The shaft of a small screw actuator carries rotor, lead screw and encoder wheel. z = 0 is the motor's mounting face, rearward positive.

- Lead screw: end 4.18 × 20, bonded in from the front; its thread ends against the shaft at z = 0.5.
- Front bearing: bore 8, z 1.7 to 6.7, tight, takes thrust both ways. It goes on from behind. The housing leaves 14 mm in front of it, then a 9 mm hole.
- Behind it, a loose spacer, then a rotor core of bore 8, bonded, z 10.5 to 30.5.
- Rear bearing: bore 8, bonded, z 34.3 to 39.3.
- Encoder base and board: bore 7, up to z = 46.
- Encoder hub: bore 5, z 47.2 to 54.2, set 1 mm either way, locked by an M3 set screw at z = 51.2.
- Peak 110 N and 0.19 N m; 4,000 rpm.

Everything sits on one axis, so this is a turned bar with ground seats. Stainless 303 cuts cleanly and needs no coating on them.

A 10 mm collar backs the front bearing and can't pass the 9 mm hole. Behind a 1 mm undercut, only 3.7 mm is ground to 8.004 for the press fit. The rest is 7.98, so the bearing slides on easily, and core and rear bearing get room for adhesive.

The socket is 4.2 wide and reamed 21 deep, leaving 1.75 of wall at the undercut. The bond covers about 255 mm²; at 2 N/mm² it holds 510 N, over four times the peak.

A 6.2 neck runs clear through the encoder's base and ends at z = 46.2, 1 mm short of the hub, so the hub can be set forward. The 4.98 stub has a flat from z = 48.5 to its end at 55, which covers the set screw over the whole travel.

The part in CadQuery (millimetres):

```python
"""Rotor shaft. z = 0 is the mounting face. Collar, front bearing's seat, bonded length, shoulder and encoder stub."""

import math
import cadquery as cq

FRONT_L, REAR_L = 11.5, 14
EDGE = 0.3  # lead-in chamfers
BEARING_W = 5
FRONT_BEARING_Z = 1.7
SHEET, SHEETS = 0.5, 33  # the die gauges the strip and counts the sheets to a stack of 16.5, within 0.25
BOARD_T = 1
MAGNET_L = 19
CORE_COLLAR_L = 1
SPACER_L = 3.8
SHAFT_COLLAR_D, SHAFT_COLLAR_L, UNDERCUT_D, UNDERCUT_L = 10, 1.2, 7.7, 1
JOURNAL_D = 8.004  # 8 k5, under the front bearing only
SHAFT_D = 7.98  # the front bearing slides over it; core and rear bearing are bonded on
SHOULDER_D = 6.2  # it runs in the bore of the encoder's base, and ends short of the code wheel's hub
STUB_D, STUB_L = 4.98, 13  # the encoder's seat
STUB_FLAT, STUB_FLAT_L = 2, 6.5  # the set screw finds the flat wherever the hub is set
SOCKET_D, SOCKET_L, SOCKET_DRILL, SOCKET_DRILL_L = 4.2, 21, 4.1, 22  # 4.2 H7, for the screw
BOARD_SEAT = 3
DISC_T = 0.2
DISC_GAP = 1  # the sensor's working gap, within 0.25; it is set on a gauge in each motor
HUB_ADJUST = 1  # the hub can be set this far either way along the stub
HUB_SPIGOT = 1
SENSOR_SIZE = (4, 3.4, 1)
STACK_END = FRONT_L + SHEETS * SHEET
MOTOR_L = STACK_END + REAR_L
LOCK_Z = FRONT_BEARING_Z + BEARING_W
CORE_Z, CORE_L = LOCK_Z + SPACER_L, CORE_COLLAR_L + MAGNET_L
REAR_BEARING_Z = CORE_Z + CORE_L + SPACER_L
SHAFT_NOSE, SHAFT_END = FRONT_BEARING_Z - SHAFT_COLLAR_L, MOTOR_L + STUB_L
SHOULDER_Z = REAR_BEARING_Z + BEARING_W + EDGE
BOARD_TOP = MOTOR_L + BOARD_SEAT + BOARD_T
HUB_Z = BOARD_TOP + SENSOR_SIZE[2] + DISC_GAP + DISC_T
STUB_Z = HUB_Z - HUB_SPIGOT - HUB_ADJUST


def tan(degrees):
    return math.tan(math.radians(degrees))


def turned(points):
    """The solid of revolution of an (r, z) outline."""
    return cq.Workplane("XZ").polyline(points).close().revolve(360, (0, 0, 0), (0, 1, 0))


collar, undercut, journal, shaft, shoulder, stub = (d / 2 for d in (SHAFT_COLLAR_D, UNDERCUT_D, JOURNAL_D, SHAFT_D, SHOULDER_D, STUB_D))
seat, bore, drill = FRONT_BEARING_Z + UNDERCUT_L, SOCKET_D / 2, SOCKET_DRILL / 2
rotor_shaft = turned([(0, SHAFT_NOSE), (collar, SHAFT_NOSE), (collar, FRONT_BEARING_Z), (undercut, FRONT_BEARING_Z), (undercut, seat), (journal, seat),
                      (journal, LOCK_Z - EDGE), (shaft, LOCK_Z), (shaft, SHOULDER_Z - EDGE), (shaft - EDGE, SHOULDER_Z), (shoulder, SHOULDER_Z),
                      (shoulder, STUB_Z), (stub, STUB_Z), (stub, SHAFT_END - EDGE), (stub - EDGE, SHAFT_END), (0, SHAFT_END)])

# the screw's socket
socket = turned([(0, 0), (bore + EDGE, 0), (bore, EDGE), (bore, SOCKET_L), (drill, SOCKET_L), (drill, SOCKET_DRILL_L), (0, SOCKET_DRILL_L + drill * tan(20))])
rotor_shaft = rotor_shaft.cut(socket.translate((0, 0, SHAFT_NOSE)))

# flat for the hub's set screw
flat = (
    cq.Workplane("XY", origin=(STUB_FLAT, 0, SHAFT_END - STUB_FLAT_L))
    .box(STUB_D, 2 * STUB_D, STUB_FLAT_L, centered=(False, True, False))
)
rotor_shaft = rotor_shaft.cut(flat)

result = rotor_shaft
```
